This block joins the knob end of a hand-set linear slide to a machine plate. Datum: the lead screw's axis at mid-block, x along the screw, z towards the plate.

- Plate: flat, at z = 18 mm. Two fixing points at x = 0, y = ±35, for M8 screws through the plate or M6 screws from the far side.
- Two 12 mm aluminium shafts at y = ±21, z = 0, held without play and removable.
- Lead screw: runs in a bought bush, body 12 × 14 mm, flange 18 × 1 mm, entered from the outer face.
- Lock housing: sits flat on the outer face, x = -15, on four M4 screws at y = ±22, z = ±9.5, which reach 7.5 mm in.
- Carriage: stops against the inner face, x = +15.
- The load sweeps past at z = -16.

The shafts bring up to 2,500 N towards the plate, and the screw brings no thrust. Dry, dusty air. 2,000 a year.

The shafts and the screw must stay parallel, so all three bores are milled in one set-up in a single piece of 6061-T6, then anodised. The block is 30 × 85 × 32 mm and stops 2 mm short of the load's path.

Each shaft bore is slit 1.5 mm wide out to the side. Two M5 screws per shaft close the slit, with their heads sunk 6 mm so that the plate sits flat. The load presses the shafts against the solid half next to the plate, not against these screws.

The M8 threads are 16 mm deep and end before the slit. A 6.8 mm hole carries on to an 11 × 6.4 mm counterbore, which takes the M6 option.

On the outer face a 19 × 1.2 mm recess sinks the bush flange by 0.2 mm, so the lock housing seats on metal. The M4 threads are 9.5 mm deep and leave about 1.5 mm of wall to the shaft bores.

The part in CadQuery (millimetres):

```python
"""Drive block."""

import cadquery as cq

CLEAR = {3: 3.4, 4: 4.5, 5: 5.5, 6: 6.6}  # clearance holes, ISO 273
CORE = {3: 2.5, 4: 3.3, 5: 4.2, 6: 5, 8: 6.8}  # tap drills
BLOCK_L, BLOCK_W, BLOCK_H, EDGE = 30, 85, 32, 0.5
BLOCK_TOP = 18
SHAFT_D, SHAFT_PITCH, SLIT = 12, 42, 1.5
PINCH_D = 5
PINCH_GRID = (19, 64)
HEAD_BORE, HEAD_DEPTH = 9, 6
PINCH_TAP, PINCH_DRILL = 27.5, 29.5
MOUNT_D, MOUNT_PITCH, MOUNT_TAP = 8, 70, 16  # M8 mounting threads
MOUNT_BORE, MOUNT_DEPTH = 11, 6.4  # for the head of an ISO 4762 M6
BUSH_D = 12
BUSH_SINK_D, BUSH_SINK = 19, 1.2
FLANGE_SCREW_D = 4
FLANGE_GRID = (44, 19)
FLANGE_TAP, FLANGE_DRILL = 9.5, 12


def end_face(x, way):
    """The plane across the screw at x that looks along way (1 or -1); its y is up."""
    return cq.Plane(origin=(x, 0, 0), xDir=(0, way, 0), normal=(way, 0, 0))


def slit_block(top, bore):
    """A block with its upper face at z = top, two slit bores and holes for four pinch screws."""
    slit_bores = (
        cq.Workplane("YZ")
        .pushPoints([(-SHAFT_PITCH / 2, 0), (SHAFT_PITCH / 2, 0)])
        .circle(bore / 2)
        .extrude(BLOCK_L, both=True)
        .pushPoints([(-BLOCK_W / 2, 0), (BLOCK_W / 2, 0)])
        .rect(BLOCK_W - SHAFT_PITCH, SLIT)
        .extrude(BLOCK_L, both=True)
    )
    return (
        cq.Workplane("XY", origin=(0, 0, top - BLOCK_H))
        .box(BLOCK_L, BLOCK_W, BLOCK_H, centered=(True, True, False))
        .edges()
        .chamfer(EDGE)
        .cut(slit_bores)
        .copyWorkplane(cq.Workplane("XY", origin=(0, 0, top)))
        .rarray(*PINCH_GRID, 2, 2)
        .cboreHole(CLEAR[PINCH_D], HEAD_BORE, HEAD_DEPTH, top)
        .rarray(*PINCH_GRID, 2, 2)
        .hole(PINCH_D, PINCH_TAP)
        .rarray(*PINCH_GRID, 2, 2)
        .hole(CORE[PINCH_D], PINCH_DRILL)
    )


def end_block():
    mounts = [(0, -MOUNT_PITCH / 2), (0, MOUNT_PITCH / 2)]
    underside = cq.Plane(
        origin=(0, 0, BLOCK_TOP - BLOCK_H), xDir=(1, 0, 0), normal=(0, 0, -1)
    )
    return (
        slit_block(BLOCK_TOP, SHAFT_D)
        .cut(cq.Workplane("YZ").circle(BUSH_D / 2).extrude(BLOCK_L, both=True))
        .copyWorkplane(cq.Workplane("XY", origin=(0, 0, BLOCK_TOP)))
        .pushPoints(mounts)
        .hole(MOUNT_D, MOUNT_TAP)
        .copyWorkplane(cq.Workplane(underside))
        .pushPoints(mounts)
        .cboreHole(CORE[MOUNT_D], MOUNT_BORE, MOUNT_DEPTH)
    )


result = (
    end_block()
    .copyWorkplane(cq.Workplane(end_face(-BLOCK_L / 2, -1)))
    .pushPoints([(0, 0)])
    .hole(BUSH_SINK_D, BUSH_SINK)
    .rarray(*FLANGE_GRID, 2, 2)
    .hole(FLANGE_SCREW_D, FLANGE_TAP)
    .rarray(*FLANGE_GRID, 2, 2)
    .hole(CORE[FLANGE_SCREW_D], FLANGE_DRILL)
)
```
